Needed: the upper abutment of a suspension spring that stands round a guide post, 600 a year, for an indoor robot that carries dishes.

The post is 11.8 across. Measure from the flange of the sliding bush below, at mid travel. The spring stands on that flange. It is 22 outside, of 2 mm wire, 58 long as fitted, and pushes with 80 N, or 97 N at the top of its travel. Your part is held down by a DIN 6799 clip, 18.5 outside, with its underside at 62. Inside the spring the bush has a collar, 16 outside and 4 high.

The bush may rise 10 and must then be stopped firmly, without the coils closing. If the robot ever stands on its drive wheels alone with all its trays full, one post carries about 260 N. Splashes are possible.

The brief asks for two things on one axis, a seat for the spring and an end to its stroke. One turned piece does both, in 6061-T6, which bears the splashes.

The seat is a flange 24 across and 4 thick, which fills the space from the spring's end at 58 to the clip at 62. The coils press at a radius of 10 and the clip holds out to 9.25, so the flange is hardly bent.

From it a sleeve hangs 44 down inside the spring. It ends at 14, which is 10 above the bush's collar, so collar and sleeve meet before the coils close. At 16 outside it matches the collar and leaves 1 of air to the coils all round. With a 12 bore its section is 88 mm², and 260 N on that is about 3 MPa. The bore clears the post by 0.2, enough to slip on by hand.

CAD program (build123d, mm):

```python
"""Spring seat. The spring's upper seat, under the post's retaining clip; its sleeve is the bump stop. z = 0 is the spring's upper end, 58 above the bush's flange."""

import math
from build123d import *

BUSH_D = 16
BUSH_BORE = 12
BUSH_SPIGOT = 4
SEAT_D = 24
SEAT_T = 4
TRAVEL = 10
SPRING_L = 58
SLEEVE_L = SPRING_L - BUSH_SPIGOT - TRAVEL


def rounded(corners):
    """A closed outline through (x, y) or (x, y, radius) corners."""
    spots, edges = [], []
    for k, (x, y, *r) in enumerate(corners):
        here = Vector(x, y)
        if not r:
            spots.append([here])
            continue
        back, on = ((Vector(*corners[i % len(corners)][:2]) - here).normalized() for i in (k - 1, k + 1))
        half = math.radians(back.get_angle(on)) / 2
        leg = r[0] / math.tan(half)
        spots.append([here + back * leg, here + (back + on).normalized() * (r[0] / math.sin(half) - r[0]), here + on * leg])
    for spot, after in zip(spots, spots[1:] + spots[:1]):
        if len(spot) == 3:
            edges.append(Edge.make_three_point_arc(*spot))
        if (after[0] - spot[-1]).length > 1e-6:
            edges.append(Edge.make_line(spot[-1], after[0]))
    face = Face(Wire(edges))
    return face if face.normal_at().Z > 0 else -face


def revolved(profile):
    """A half section (radius, z), ready to revolve about z."""
    return Plane.XZ * rounded(profile)


with BuildPart() as seat:
    revolve(revolved([(BUSH_BORE / 2, -SLEEVE_L), (BUSH_D / 2 - 0.5, -SLEEVE_L), (BUSH_D / 2, 0.5 - SLEEVE_L), (BUSH_D / 2, 0), (SEAT_D / 2, 0), (SEAT_D / 2, SEAT_T), (BUSH_BORE / 2, SEAT_T)]))

result = seat.part
```
